Needed: the turning housing between a robot's last reducer and its tool plate, 200 a year, IP54. Z = 0 is the reducer's output face, plus toward the tool.
- Output: twelve M3 on a 40 mm circle, a 3 mm pin at 15° on it, and a 29 mm collar standing 3 mm out.
- Fixed parts to clear: reducer body 64 mm across up to Z -1; screw heads out to 79.5 mm, up to Z -7; flange 80 mm across up to Z -10; end face, 81 to 88 mm across, at Z -11.
- Seal band: bore 83 mm, 4 mm wide, starting 0.5 mm from that end face.
- Tool plate at Z 19.5: 84 mm across, spigot 64.9 x 5.5 mm, cut back to 1 mm by channels 22 mm wide at 90°, 180° and 270°, six M3 on 74.4 mm from 15°, 3 mm pin at 0°, O-ring 65 x 1.
- Circuit board: 63 mm across, underside at Z 8.5, three M2.5 on 56 mm from 0°.
- Two M8 x 0.5 panel units at Z 13.8, at 180° and 270°.
- Peak torque 54 N m.

Every neighbour is round and on one axis, so the body is turned from 6061-T6, drilled and anodised. A web 5 mm thick lies on the output and splits it into two rooms. Twelve M3 screws hold it; at 54 N m each would carry 225 N if friction gave nothing.

Behind the web, the bore follows the fixed parts in steps: 65.2 mm over the reducer's body, then 80.4 mm over screw heads and flange. The skirt ends at Z -10.5, and outside it a neck of 83 mm carries the seal band. Only 1.3 mm of wall is left there, but it carries nothing else.

In front, a 65 mm room takes the board on a ledge, with a 48 mm well below it for the screw heads. The wall is 9.5 mm thick, so the panel units thread straight into it and the plate's M3 threads fit between them. The units' flat heads can't seal on the round wall: 10 mm across, they stand 0.3 mm off it at the sides. So the threads do the sealing for IP54: they are coated all round with liquid thread sealant as the units go in, and afresh whenever a unit is changed. The O-ring's groove is a step at the room's mouth. Both pin holes are reamed, so the tool plate keeps its angle to the output.

The model, in build123d:

```python
"""Flange body. The reducer's output face, the brief's Z = 0, lies at z = 147 here; plus is toward the tool in both."""

import math
from collections import namedtuple
from build123d import *

SHOULDER_HEIGHT = 310
SPAN = 400
LEAD_IN = 0.5
SEAL_DEPTH, SEAL_W = 0.75, 1.4  # of an O-ring's groove, in cords
FLANGE_SEAL = (65, 1)
ROLL = {1: (82.5, 10, 153), 3: (65, 8, 254), 5: (65, 8, 254)}
RING_T, JOINT_GAP = 3, 0.5
PITCH = {2: (75, 32.5, 15.5), 4: (60, 37.5, 23.5), 6: (48, 56.5, 45)}
WRIST_RING = (44.5, 4)
CLOCK = {1: 60, 2: 180, 3: 120, 4: 180, 5: 180, 6: 210, 7: 180}  # turns each drive's bus socket toward its cable
NOSE_END = 136
J7_SEAT = 130
FLANGE_R, FLANGE_LEDGE, FLANGE_SPLIT, FLANGE_ROOM_R, FLANGE_SCREW_R, FLANGE_PORT_Z = 42, 155.5, 166.5, 32.5, 37.2, 160.8
SOCKET_ANGLE, BUTTON_ANGLE, FLANGE_SCREW_ANGLE = 180, 270, 15
TOOL_BOARD_SCREW_R = 28
BRACKET_PITCH = 12
THREAD_PITCH = {2: 0.4, 2.5: 0.45, 3: 0.5, 4: 0.7, 5: 0.8, 6: 1, 8: 1.25}
CLEARANCE = {2: 2.4, 2.5: 2.9, 3: 3.4, 4: 4.5, 5: 5.5, 6: 6.6, 8: 9}


class Sizes:
    """A named set of sizes."""

    def __init__(self, **sizes):
        self.__dict__.update(sizes)


HOUSING_SPIGOT = 3
LARGE = Sizes(name="large", shaft=25, shaft_bore=21.5, tube=20, tube_bore=17.5, bearing="6805", bearing_od=37, bearing_w=7, brake=62, brake_l=15, brake_nm=2, brake_g=230,
              ring=44, reader_r=32, screw=3, pillar_r=38, pillar_l=28, board_r=45, tube_bearing="6704", tube_bearing_od=27,
              spring_w=3, spring_free=3.5, shim_od=26, pegs={"outer": 6.25, "inner": 6.25},
              plug_r={"outer": 27, "inner": 28, "motor": 38, "brake": 29, "encoder": 28})
SMALL = Sizes(name="small", shaft=20, shaft_bore=16.5, tube=15, tube_bore=12, bearing="6804", bearing_od=32, bearing_w=7, brake=44, brake_l=12.5, brake_nm=0.5, brake_g=90,
              ring=31, reader_r=23.5, screw=2.5, pillar_r=26.5, pillar_l=27, board_r=33, tube_bearing="6702", tube_bearing_od=21,
              spring_w=2.6, spring_free=3, shim_od=20, pegs={"outer": 3.75, "inner": 2.5},
              plug_r={"outer": 22.5, "inner": 17.5, "motor": 27, "brake": 23.5, "encoder": 21.5, "light": 26})


class Drive(Sizes):
    """One size of joint drive. Z points to the output, and z = 0 is the seat of the reducer's flange."""

    def __init__(self, **sizes):
        super().__init__(**sizes)
        self.teeth_r = 1.27 * self.size
        self.pilot_r = self.hollow / 2 + 2.5  # the cable tube's collar centres the next link on the output
        self.web_top = self.out_z + self.web
        self.ring_z = self.flange_t + self.screw + 6  # middle of the black ring at a roll joint
        self.stack_top = self.input_z - 2.5
        self.stack_end = self.stack_top - self.stack
        self.plate_front = self.stack_end - self.overhang - 1
        self.housing_end = self.plate_front - HOUSING_SPIGOT
        self.bearing_front = self.plate_front + 1
        self.bearing_back = self.bearing_front - self.rear.bearing_w
        self.plate_back = self.plate_front - self.rear.bearing_w - 1.5
        self.brake_back = self.plate_back - self.rear.brake_l
        self.board_z = self.plate_back - self.rear.pillar_l
        self.rear_bore_r = self.stator / 2 - 1
        self.plate_screw_r = (self.rear_bore_r + self.housing / 2) / 2
        self.lead_r = (self.stator + self.stator_bore) / 4
        self.stop_w = self.flange - self.circle
        self.bracket_r = self.out_circle / 2 + 10


D32 = Drive(size=32, ratio=120, rear=LARGE, flange=142, flange_t=11, circle=132, screw=5, screw_l=25, body=115, depth=32.5, out_z=25, out=97, out_circle=72, out_n=12, out_screw=5, web=8,
            bore=36, hollow=44, input=54, input_z=-39.5, input_circle=45, input_screw=4, input_screw_l=25, rated=178, peak=350, grams=3600,
            stator=100, stator_bore=75, stack=15, overhang=6, rotor_bore=62, slots=24, motor_nm=2.2, amps=14.5, motor_g=610, sleeve=121, housing=110, lip=4, seat_t=12, pin=(20, 9), stop_pin=28, out_pin=(5, 12))
D25 = Drive(size=25, ratio=100, rear=LARGE, flange=110, flange_t=9, circle=102, screw=4, screw_l=20, body=90, depth=27.5, out_z=21, out=76, out_circle=57, out_n=12, out_screw=4, web=6,
            bore=29, hollow=35, input=42, input_z=-33.5, input_circle=35.5, input_screw=3, input_screw_l=25, rated=67, peak=157, grams=1600,
            stator=85, stator_bore=63, stack=13, overhang=5.5, rotor_bore=51, slots=18, motor_nm=1.1, amps=9, motor_g=400, sleeve=94, housing=93.6, lip=3, seat_t=9, pin=(16, 7), stop_pin=24, out_pin=(4, 10))
D20 = Drive(size=20, ratio=100, rear=SMALL, flange=90, flange_t=8, circle=84, screw=3, screw_l=16, body=74, depth=25.5, out_z=19, out=62, out_circle=46, out_n=8, out_screw=4, web=6,
            bore=21, hollow=26, input=34, input_z=-31.5, input_circle=27.5, input_screw=3, input_screw_l=20, rated=40, peak=82, grams=1100,
            stator=70, stator_bore=51, stack=10, overhang=5, rotor_bore=40, slots=18, motor_nm=0.75, amps=6.2, motor_g=230, sleeve=78, housing=77.6, lip=3, seat_t=7, pin=(16, 8), out_pin=(4, 10))
D17 = Drive(size=17, ratio=100, rear=SMALL, flange=80, flange_t=7, circle=74, screw=3, screw_l=16, body=64, depth=21.5, out_z=17, out=54, out_circle=40, out_n=12, out_screw=3, web=5,
            bore=19, hollow=24, input=32, input_z=-26.5, input_circle=26.5, input_screw=2.5, input_screw_l=20, rated=24, peak=54, grams=700,
            stator=60, stator_bore=43, stack=10, overhang=4.5, rotor_bore=33, slots=18, motor_nm=0.5, amps=4.1, motor_g=170, sleeve=68, housing=67.6, lip=3, seat_t=8, pin=(16, 7), stop_pin=20, out_pin=(3, 8))
DRIVES = {1: D32, 2: D32, 3: D25, 4: D25, 5: D20, 6: D17, 7: D17}
UP, DOWN = (Align.CENTER, Align.CENTER, Align.MIN), (Align.CENTER, Align.CENTER, Align.MAX)
FLIP = Rot(180, 0, 0)


def seat(j):
    """Where drive j lies in the link that houses it."""
    if j in PITCH:
        return Rot(-90 if j == 6 else 90, 0, 0) * Pos(0, 0, PITCH[j][2]) * Rot(0, 0, CLOCK[j])
    return Pos(0, 0, J7_SEAT if j == 7 else ROLL[j][2] - DRIVES[j].ring_z) * Rot(0, 0, CLOCK[j])


def output(j):
    """Where drive j lies in the link on its output; Y points the way that the cable leaves."""
    return Pos(0, 0, {1: -SHOULDER_HEIGHT, 3: -SPAN, 5: -SPAN}.get(j, 0)) * seat(j) * Rot(0, 0, -CLOCK[j])


Holes = namedtuple("Holes", "kind d depth places")


def polar(r, angle):
    return r * math.cos(math.radians(angle)), r * math.sin(math.radians(angle))


def circle(r, count, z=0, start=0, frame=Pos(), flip=False):
    return [frame * Pos(*polar(r, start + 360 * k / count), z) * (FLIP if flip else Pos()) for k in range(count)]


def radial(r, count, z, start=0, frame=Pos()):
    return [frame * Rot(0, 0, start + 360 * k / count) * Pos(r, 0, z) * Rot(0, 90, 0) for k in range(count)]


def drill(*patterns):
    """Cuts hole patterns into the part that is being built."""
    for kind, d, depth, places in patterns:
        with Locations(*(p * Pos(0, 0, -depth) for p in places)):
            Cylinder((CLEARANCE[d] if kind == "sunk" else d) / 2, depth + 0.3, align=UP, mode=Mode.SUBTRACT)
            if kind in ("blind tap", "sunk tap"):
                Cylinder((d - THREAD_PITCH[d]) / 2, 3 * THREAD_PITCH[d], align=DOWN, mode=Mode.SUBTRACT)
        if kind == "sunk":
            with Locations(*(p * Pos(0, 0, 1) for p in places)):
                Cone(d / 2, 1.12 * d + 1.2, 0.62 * d + 1.2, align=DOWN, mode=Mode.SUBTRACT)
        if kind == "sunk tap":
            with Locations(*places):
                Cylinder(1.12 * d + 0.2, 1, align=UP, mode=Mode.SUBTRACT)
                Cone(d / 2, 1.12 * d + 0.2, 0.62 * d + 0.2, align=DOWN, mode=Mode.SUBTRACT)


def chamfered(profile):
    """The points of a turned profile, whose corners are (r, z) or (r, z, chamfer)."""
    points = []
    for before, corner, after in zip(profile[-1:] + profile, profile, profile[1:] + profile[:1]):
        if len(corner) == 2:
            points.append(corner)
        else:
            points += [tuple(c + (n - c) * corner[2] / math.dist(corner[:2], near[:2]) for c, n in zip(corner[:2], near)) for near in (before, after)]
    return points


def turned(profile):
    with BuildPart() as piece:
        with BuildSketch(Plane.XZ):
            with BuildLine():
                Polyline(*chamfered(profile), close=True)
            make_face()
        revolve(axis=Axis.Z)
    return piece.part


def output_pin(d, z, frame=Pos()):
    return circle(d.out_circle / 2, 1, z, 180 / d.out_n, frame)


def output_holes(j, frame=Pos()):
    """The screw circle on the output of drive j, the threads for its cable bracket, and the hole for its dowel."""
    d = DRIVES[j]
    return [Holes("drill", CLEARANCE[d.out_screw], d.web, circle(d.out_circle / 2, d.out_n, d.web_top, frame=frame)),
            Holes("tap", 3, d.web, [frame * Pos(side * BRACKET_PITCH / 2, d.bracket_r, d.web_top) for side in (-1, 1)]),
            Holes("ream", d.out_pin[0], d.web, output_pin(d, d.web_top, frame))]


def flange_body_profile():
    face, pilot, heads = J7_SEAT + D17.out_z, D17.pilot_r, J7_SEAT + D17.flange_t + D17.screw + 1
    skirt, well = NOSE_END + JOINT_GAP, D17.out_circle / 2 + 4
    neck, shoulder = WRIST_RING[0] - RING_T, skirt + WRIST_RING[1]
    seal_r, seal_z = FLANGE_ROOM_R + SEAL_W * FLANGE_SEAL[1], FLANGE_SPLIT - SEAL_DEPTH * FLANGE_SEAL[1]
    return [(FLANGE_ROOM_R, seal_z), (seal_r, seal_z), (seal_r, FLANGE_SPLIT), (FLANGE_R, FLANGE_SPLIT, 0.2), (FLANGE_R, shoulder), (neck, shoulder),
            (neck, skirt, 0.3), (D17.flange / 2 + 0.2, skirt), (D17.flange / 2 + 0.2, heads),
            (D17.body / 2 + 0.6, heads), (D17.body / 2 + 0.6, face), (pilot, face, LEAD_IN), (pilot, face + D17.web), (well, face + D17.web),
            (well, FLANGE_LEDGE), (FLANGE_ROOM_R, FLANGE_LEDGE)]


def flange_ports():
    """Where the panel units screw in, with liquid thread sealant: their flat heads don't seal on the round wall."""
    return [radial(FLANGE_R, 1, FLANGE_PORT_Z, angle)[0] for angle in (SOCKET_ANGLE, BUTTON_ANGLE)]


def flange_body_holes():
    return [output_holes(7, output(7))[0], Holes("blind tap", 3, 7, circle(FLANGE_SCREW_R, 6, FLANGE_SPLIT, FLANGE_SCREW_ANGLE)),
            Holes("blind tap", 2.5, 5, circle(TOOL_BOARD_SCREW_R, 3, FLANGE_LEDGE)), Holes("fine tap", 8, FLANGE_R - FLANGE_ROOM_R + 0.5, flange_ports()),
            Holes("blind ream", 3, 5, circle(FLANGE_SCREW_R, 1, FLANGE_SPLIT)), output_holes(7, output(7))[2]]


profile = flange_body_profile()
holes = flange_body_holes()

with BuildPart() as piece:
    add(turned(profile))
    drill(*holes)

result = piece.part
```
